The motor controller on a drone's arm is screwed down at its outer end. Its inner end still needs holding to the arm, a 40 mm aluminium tube that must not be drilled there.

The controller's case sits astride the tube's upper side. Two M3 bosses, threaded 8 mm deep, face downward, 24.5 mm to either side of the tube's axis and 7 mm above it. A spray hose runs below; keep everything above a line 27 mm under the axis. The whole controller weighs about 0.3 kg, and a hard landing puts some 25 N on this end. Rotor vibration is constant, and spray chemicals drip on it. Mechanics undo it from below with a hex key. The yearly need is 8,000.

With no hole allowed in the tube, the natural answer is a half-round strap underneath that pulls the case down on it. The landing load is small, so glass-filled nylon will do if the screws are tightened lightly, and it will not scratch the tube's anodising. At 8,000 a year it is injection moulded.

The band is 12.8 mm wide at its ends and tapers, as the mould's draft, to 11.8 mm under the tube, where it is 3 mm thick. It ends 23 mm below the axis and clears the hose.

Its ends stop 0.8 mm short of the case's bosses. That gap lets the two M3 × 16 screws draw strap and case together on the tube before plastic meets metal. The screws' heads bear on the undersides of round bosses, 8.6 mm across, with 8.2 mm of plastic above them, and are reached from below.

The screws load the strap far more than a landing does. They pull 3.2 mm outside the band's middle, just where the pockets for their heads thin it to 1.6 mm. Tighten them to 0.15 N m: each then pulls about 250 N, which puts some 66 MPa on the band there, against about 100 MPa for damp glass-filled nylon. The 1 N m usual for an M3 would overload it. Medium-strength threadlocker keeps such lightly tightened screws from shaking loose.

The seat follows the tube only to just below mid-height, then flares by 5° a side. The strap slips on easily, and the mould's halves shut on a slope instead of sliding face on face.

The part in CadQuery (millimetres):

```python
"""Controller strap."""

import math
import cadquery as cq

ARM_D = 40
STRAP_Y = 24.5
SKIRT_Z = 7

STRAP_TOP, STRAP_SEAT, STRAP_FLARE = SKIRT_Z - 0.8, -2, 5


def strap_room():
    """The tube's seat, with a mouth that flares from it."""
    flare = math.radians(STRAP_FLARE)
    y, z = ARM_D / 2 * math.cos(flare), -ARM_D / 2 * math.sin(flare)
    wide = y + (STRAP_TOP - z) * math.tan(flare)
    return (
        cq.Workplane("YZ")
        .moveTo(-y, z)
        .threePointArc((0, -ARM_D / 2), (y, z))
        .lineTo(wide, STRAP_TOP)
        .lineTo(-wide, STRAP_TOP)
        .close()
        .extrude(ARM_D, both=True)
    )


def downward(z):
    """A workplane at z that faces down, with its x along y."""
    return cq.Workplane("YX", origin=(0, 0, z))


def make_controller_strap():
    spots = [(-STRAP_Y, 0), (STRAP_Y, 0)]
    band = cq.Workplane("ZY", origin=(7, 0, 0)).circle(46 / 2).extrude(14)
    shoulders = downward(STRAP_TOP).rect(2 * 23.2, 14).extrude(STRAP_TOP, taper=1)
    sides = downward(STRAP_TOP).rect(60, 12.8).extrude(STRAP_TOP + 24, taper=1)
    posts = downward(STRAP_TOP).pushPoints(spots).circle(8.6 / 2).extrude(STRAP_TOP - STRAP_SEAT, taper=1)
    head_holes = downward(STRAP_SEAT).pushPoints(spots).circle(6 / 2).extrude(STRAP_SEAT + 20, taper=-1)
    screw_holes = downward(STRAP_TOP).pushPoints(spots).circle(3.4 / 2).extrude(STRAP_TOP - STRAP_SEAT)
    return (
        band.union(shoulders)
        .intersect(sides)
        .union(posts)
        .cut(strap_room())
        .cut(head_holes)
        .cut(screw_holes)
    )


result = make_controller_strap()
```
